- Covers the wires where a motor's power lead enters, to IP65, and anchors the lead; the motor may hang from it, 12 N.
- Datum: the frame's rear end on its top flat, lengths forward. Behind it the rear bracket carries the flat on for 5 mm, falling by 0.13 mm with its draft. The flat is 34.4 mm wide; keys need the space beyond 20 mm either side.
- Two M3 threads at 17.8 mm, 13.7 either side, 4 mm deep.
- Inside: three 1.9 mm wires from a notch 17 wide at 0 to 3.8 mm; an earth terminal at 5.5 mm, 12.2 aside, 4 mm high with its screw.
- Sponge gasket, 2 mm, to be squeezed to 1.25.
- Lead 6.7 mm, leaving forward through a rubber bush: 8.7 mm, 4.2 long, with a 9.2 mm lip inside.
- Lead clamp: a 2 mm saddle, 4.6 wide, with two ST2.2 screws 13.6 apart; its ridge bites 1.15 mm into the jacket.
- Room: 20 mm high; another outlet starts 5.6 mm behind the datum.
- 100,000 a year.

Bush socket, clamp seat and screw pockets all come out of one mould in PBT-GF30 V0, with a single slide for the socket.

The cover is 34 x 35.6 mm and 11.9 high, with 2 mm walls. It reaches 4 mm behind the frame's end, so that the wire notch lies well inside. Stops of 5 mm round the screws stand 1.25 mm below the rim and set the gasket's squeeze. Over the bracket's draft the gap grows to 1.35 mm at the cover's rear edge, where the sponge is still squeezed by 0.65 mm, a third of its thickness. The screws sit in pockets open to the sides, 5.5 mm above the rim, so M3 x 10 screws enter the frame by 3.25 mm.

In front, a solid gland 4.5 mm long holds the 8.4 mm socket, which squeezes the bush onto the lead. Close behind it, two ribs rest on the jacket from above, and a boss either side takes a clamp screw 4.5 mm deep. The saddle's ridge presses between the ribs, so a pull ends there and not at the wires.

The part in build123d (millimetres):

```python
"""Power lead cover. Moulded lid over the phase wires and the earth screw; z = 0 is its rim, 1.25 above the frame's flat.

x points forward, from the cover's middle, which lies 13 forward of the frame's rear end. LID_X and LID_SCREW_X count from the motor's mounting face, 73.5 forward of that end.
"""

import math
from build123d import *

MOULD_DRAFT = 1
EDGE_BREAK = 0.3
M3_CLEAR = 3.4
ST22_PILOT = 1.8
WALL = 2
STOP_D = 5
LID_X, LID_L, LID_W, LID_H = -60.5, 34, 35.6, 11.9
LID_SHOULDER_H, LID_TOP_W, LID_SLOPE_L, LID_EDGE_R = 5.5, 31, 9.5, 0.6
LID_GAP = 1.25
LID_SCREW_X, LID_SCREW_Y, LID_POCKET_W = -55.7, 13.7, 6.8
LID_LEAD_H, BUSH_SOCKET_D = 5.2, 8.4
GLAND_W, GLAND_L = 11.4, 4.5
CLAMP_X = 8.7
CLAMP_W = 4.6
CLAMP_SCREW_AT = 6.8
CLAMP_PILOT_L = 5.6
CLAMP_BITE = 1.15
BED_RIB_AT = 1.5
BED_RIB_T = 1
LEAD_D = 6.7


def tan(angle):
    return math.tan(math.radians(angle))


LID_SCREWS = [(LID_SCREW_X - LID_X, side * LID_SCREW_Y) for side in (1, -1)]
GLAND_X = LID_L / 2 - GLAND_L  # in the power lead cover
CLAMP_SEAT = LID_LEAD_H - LEAD_D / 2 + CLAMP_BITE
CLAMP_SCREWS = [(0, CLAMP_SCREW_AT), (0, -CLAMP_SCREW_AT)]
TOP = (Align.CENTER, Align.CENTER, Align.MAX)


def lid_body(inset):
    """Upright skirt, then sides that lean in and a long slope at the rear; inset gives the room inside."""
    lean = LID_SHOULDER_H * tan(MOULD_DRAFT)
    front, rear, half, top = LID_L / 2 - inset, inset - LID_L / 2, LID_W / 2 - inset, LID_H - inset
    shoulder = LID_SHOULDER_H - 0.5 * inset
    ridge = LID_TOP_W / 2 - 0.7 * inset
    with BuildPart() as body:
        with BuildSketch(Plane.XZ):
            Polygon((rear, 0), (front, 0), (front - 2 * lean, top), (LID_SLOPE_L - LID_L / 2 + 0.3 * inset, top), (rear + lean, shoulder), align=None)
        extrude(amount=LID_W, both=True)
        with BuildSketch(Plane.YZ):
            Polygon((-half, 0), (half, 0), (half - lean, shoulder), (ridge, top), (-ridge, top), (lean - half, shoulder), align=None)
        extrude(amount=LID_L, both=True, mode=Mode.INTERSECT)
        fillet([edge for edge in body.edges() if edge.center().Z > 0.01], LID_EDGE_R)
    return body.part


def lid_room():
    """The room for the wires, less the screw pockets' walls, the gland for the lead, and the clamp's bosses and bed."""
    with BuildPart() as room:
        add(lid_body(WALL))
        with BuildSketch():
            for x, y in LID_SCREWS:
                SlotCenterPoint((x, 1.5 * y), (x, y), LID_POCKET_W + 1.5 * WALL)
            with Locations((GLAND_X, 0)):
                RectangleRounded(LID_L, GLAND_W, WALL / 2, align=(Align.MIN, Align.CENTER))
        extrude(amount=LID_H, taper=-MOULD_DRAFT, mode=Mode.SUBTRACT)
        with BuildSketch(Plane((CLAMP_X, 0, LID_LEAD_H + LEAD_D / 2))), GridLocations(2 * BED_RIB_AT, 0, 2, 1):
            Rectangle(BED_RIB_T, 2 * CLAMP_SCREW_AT)
        extrude(amount=WALL, taper=-MOULD_DRAFT, mode=Mode.SUBTRACT)
        with BuildSketch(Plane((CLAMP_X, 0, CLAMP_SEAT))):  # a web ties each boss to the pocket beside it
            for boss, (x, y) in zip(CLAMP_SCREWS, LID_SCREWS):
                SlotCenterPoint((Vector(boss) + Vector(x - CLAMP_X, y)) / 2, boss, 1.5 * WALL)
            with Locations(*CLAMP_SCREWS):
                Circle(CLAMP_W / 2)
        extrude(amount=LID_H, taper=-MOULD_DRAFT, mode=Mode.SUBTRACT)
        with BuildSketch(Plane((CLAMP_X, 0, CLAMP_SEAT))), Locations(*CLAMP_SCREWS):
            Circle(ST22_PILOT / 2)
        extrude(amount=CLAMP_PILOT_L, taper=0.6 * MOULD_DRAFT)
    return room.part


def lid_screw_holes():
    with BuildPart() as holes:
        with BuildSketch(Plane.XY.offset(-LID_GAP)), Locations(*LID_SCREWS):
            Circle(M3_CLEAR / 2)
        extrude(amount=LID_GAP + LID_SHOULDER_H, taper=0.6 * MOULD_DRAFT)
    return holes.part


def lid_lead_hole():
    """The bush's socket, through the gland."""
    with BuildPart() as hole:
        with BuildSketch(Plane.YZ.offset(GLAND_X - EDGE_BREAK)), Locations((0, LID_LEAD_H)):
            Circle(BUSH_SOCKET_D / 2)
        extrude(amount=GLAND_L + EDGE_BREAK, taper=-0.6 * MOULD_DRAFT)
    return hole.part


with BuildPart() as lid:
    add(lid_body(0))
    add(lid_room(), mode=Mode.SUBTRACT)
    with BuildSketch(Plane.XY.offset(LID_SHOULDER_H)):
        for x, y in LID_SCREWS:
            SlotCenterPoint((x, 1.5 * y), (x, y), LID_POCKET_W)
    extrude(amount=LID_H, taper=-MOULD_DRAFT, mode=Mode.SUBTRACT)
    with Locations(*LID_SCREWS):  # stops that set the gasket's squeeze
        Cylinder(STOP_D / 2, LID_GAP, align=TOP)
    add(lid_screw_holes(), mode=Mode.SUBTRACT)
    add(lid_lead_hole(), mode=Mode.SUBTRACT)

result = lid.part
```
